We need the short link at the front of a prosthetic hip joint. It ties the thigh to the pelvis side and works the hip's damper. Take the lower ball centre as datum.

- Lower ball joint: outer ring 16 mm across and 5 wide, between ears 16 mm apart.
- Upper ball joint: the same bearing, 65 mm above, in a fork 16 mm wide that leans sideways as the hip flexes.
- Damper rod: its eye is 9 mm thick with a radius of 10.5, on an 8 mm cross pin. The pin's centre is 24 mm from the datum, 48 degrees to the rear of the line between the balls. Straps on the same pin start 12.4 mm either side of the middle.

The rod pulls with up to 2.8 kN. At full extension a stop also bears on the rear edge, about 48 mm up; that load will be proved by test. At full flexion the pelvis part's brow, rounded to a radius of 8, bears on the front edge, about 33 mm up; that load needs the same proof. Expect sweat and rain. 300 a year.

Three parallel bores and a flat outline suit milling from 7075 plate. Outline, bores and rod slot come from one side, so the bores stay parallel. The slot's side mill is 50 mm across and its axis comes within 5.3 mm of the lug's edge, so it must be made to order with a neck of 10 mm at most. Bare 7075 pits in sweat, so the link is painted, with its bores masked.

The lug for the rod is 24 mm wide and just fits between the straps. An 11 mm slot leaves 1 mm beside each face of the rod's eye and two cheeks of 6.5 mm. The lower eye is 14 mm wide, more than the slot, so both cheeks run on into solid metal. The upper eye is only 10 mm wide, which leaves 3 mm on each side for the leaning fork.

Across the link, the rod's pull loads the upper ball by at most 2.8 × 24 / 65 = 1.0 kN. Where the link thins to 10 mm, 20 mm below that ball, it is about 17 mm deep: 1000 × 20 / (10 × 17² / 6) = 42 MPa. This leaves out the force along the link, which runs 9 mm in front of the section's middle: each kN of it can add 1000 × 9 / (10 × 17² / 6) + 1000 / (10 × 17) = 25 MPa. The test must therefore load the link along its length too. The bearing seats are 0.02 under size for a press fit. The front edge is hollowed to a radius of 30, which takes in the pelvis part's brow at full flexion.

The part in build123d (millimetres):

```python
"""Front link."""

import math
from collections import namedtuple
from build123d import *

Bore = namedtuple("Bore", "kind at way d depth pitch", defaults=[0])
IN = (0, 1, 0)
SIDES = (-1, 1)
LEAD_IN = 0.4
SEAL_LEAD = 30
DRILL_POINT, SUNK_HEAD = 140, 2.24  # a countersunk head is so many diameters across, ISO 10642
POINTS = {"drill": DRILL_POINT, "dimple": 118}
PILOT_PITCHES = 2  # a blind thread's pilot hole goes so much deeper
TIGHT = 0.02  # a seat for a bought pin or bearing is so much under size (N7)


def sin(angle):
    return math.sin(math.radians(angle))


def cos(angle):
    return math.cos(math.radians(angle))


def tan(angle):
    return math.tan(math.radians(angle))


FRONT_L = 65
LUG_L, LUG_ANGLE = 24, 48
BALL_D = 8
BALL_OD = 16
LUG_AT = (-LUG_L * sin(LUG_ANGLE), LUG_L * cos(LUG_ANGLE))
FRONT_LINK = [(0, 0, 11.5), (27, 33, -30), (0, FRONT_L, 10.5), (*LUG_AT, 8.5)]
LINK_W, LOWER_EYE_W, UPPER_EYE_W, LOWER_EYE_ROOM, UPPER_EYE_ROOM = 12, 7, 5, 17.5, 20  # the lower eye is wider than the rod's slot, so that both cheeks run on into it
FRONT_EYES = [(0, LOWER_EYE_W, LOWER_EYE_ROOM), (FRONT_L, UPPER_EYE_W, UPPER_EYE_ROOM)]
ROD_SLOT_W, ROD_SLOT_R, ROD_SLOT_ANGLE = 5.5, 25, 76  # cut by a side mill that comes in at this angle
ROD_SLOT_PATH = [(LUG_AT[0] - out * sin(ROD_SLOT_ANGLE), LUG_AT[1] + out * cos(ROD_SLOT_ANGLE)) for out in (13.8, 38)]
FRONT_LINK_HOLES = [*[Bore("ream", (0, -half, z), IN, BALL_OD - TIGHT, 2 * half) for z, half, _ in FRONT_EYES], Bore("ream", (LUG_AT[0], -LINK_W, LUG_AT[1]), IN, BALL_D, 2 * LINK_W)]


def edges_of(corners):
    """The lines and arcs round a list of corners, in order."""
    corners = [(*c, 0, 0)[:4] for c in corners]
    points, ends = [Vector(u, v) for u, v, *_ in corners], []
    for k, here in enumerate(points):
        radius, back, on = corners[k][2], (points[k - 1] - here).normalized(), (points[(k + 1) % len(points)] - here).normalized()
        half = back.get_angle(on) / 2
        reach = radius / tan(half) if radius else 0
        ends.append((here + back * reach, here + (back + on).normalized() * (radius / sin(half) - radius) if radius else None, here + on * reach))
    edges = []
    for k, (arrive, middle, leave) in enumerate(ends):
        start, bow = ends[k - 1][2], corners[k][3]
        chord = arrive - start
        if bow:
            rise = math.copysign(abs(bow) - math.sqrt(bow**2 - chord.length**2 / 4), bow)
            edges.append(Edge.make_three_point_arc(start, (start + arrive) / 2 + Vector(chord.Y, -chord.X).normalized() * rise, arrive))
        elif chord.length > 1e-6:
            edges.append(Edge.make_line(start, arrive))
        if middle:
            edges.append(Edge.make_three_point_arc(arrive, middle, leave))
    return edges


def sketch(edges, plane):
    with BuildSketch(plane) as shape:
        make_face(edges)
    return shape.sketch


def outline(corners, plane=Plane.XZ):
    return sketch(edges_of(corners), plane)


def belt(circles, plane=Plane.XZ):
    """The outline that runs anticlockwise round a list of circles."""
    pairs = list(zip(circles, circles[1:] + circles[:1]))
    heading = [math.atan2(b[1] - a[1], b[0] - a[0]) - math.asin((b[2] - a[2]) / math.dist(a[:2], b[:2])) for a, b in pairs]
    spot = lambda c, t: (c[0] + c[2] * math.sin(t), c[1] - c[2] * math.cos(t))
    edges = []
    for k, (a, b) in enumerate(pairs):
        if a[2]:
            way = math.copysign(1, a[2])
            sweep = way * (way * (heading[k] - heading[k - 1]) % math.tau)
            edges.append(Edge.make_three_point_arc(*(spot(a, heading[k - 1] + sweep * f) for f in (0, 0.5, 1))))
        edges.append(Edge.make_line(spot(a, heading[k]), spot(b, heading[k])))
    return sketch(edges, plane)


def along(at, way):
    return Location(Plane(origin=at, z_dir=way))


def rod(at, way, d, length, mode=Mode.ADD):
    with Locations(along(at, way)):
        Cylinder(d / 2, length, align=(Align.CENTER, Align.CENTER, Align.MIN), mode=mode)


def pilot(hole):
    """Diameter and depth of the hole that is drilled for a thread."""
    return round(hole.d - hole.pitch + 0.001, 1 if hole.d > 3 else 2), hole.depth + PILOT_PITCHES * hole.pitch


def drill(holes):
    for hole in holes:
        r, depth = hole.d / 2, hole.depth
        mouth = [(0, 0), (r + LEAD_IN, 0), (r, LEAD_IN)] if hole.kind in ("ream", "seat", "mouth") else [(0, 0), (r, 0)]
        if hole.kind == "sunk":
            mouth, end = [(0, 0), (SUNK_HEAD * r, 0), (r + 0.25, (SUNK_HEAD - 1) * r - 0.25)], [(r + 0.25, depth), (0, depth)]
        elif hole.kind in ("cone", "bevel"):
            mouth, end = [(0, 0), (r + depth * tan(SEAL_LEAD if hole.kind == "cone" else 45), 0)], [(r, depth), (0, depth)]
        elif hole.kind == "tap":
            core, deep = pilot(hole)
            end = [(r, depth), (core / 2, depth), (core / 2, deep), (0, deep + (core / 2 / tan(DRILL_POINT / 2) if core < 13 else 0))]
        else:
            end = [(r, depth), (0, depth + (r / tan(POINTS[hole.kind] / 2) if hole.kind in POINTS else 0))]
        axis = Plane(origin=hole.at, z_dir=hole.way)
        revolve(outline(mouth + end, Plane(axis.origin, axis.x_dir, -axis.y_dir)), Axis(hole.at, hole.way), mode=Mode.SUBTRACT)


with BuildPart() as link:
    extrude(belt(FRONT_LINK), LINK_W, both=True)
    for side in SIDES:
        for z, half, room in FRONT_EYES:
            rod((0, side * half, z), (0, side, 0), 2 * room, LINK_W, Mode.SUBTRACT)
    extrude(belt([(*spot, ROD_SLOT_R) for spot in ROD_SLOT_PATH]), ROD_SLOT_W, both=True, mode=Mode.SUBTRACT)
    drill(FRONT_LINK_HOLES)

result = link.part
```
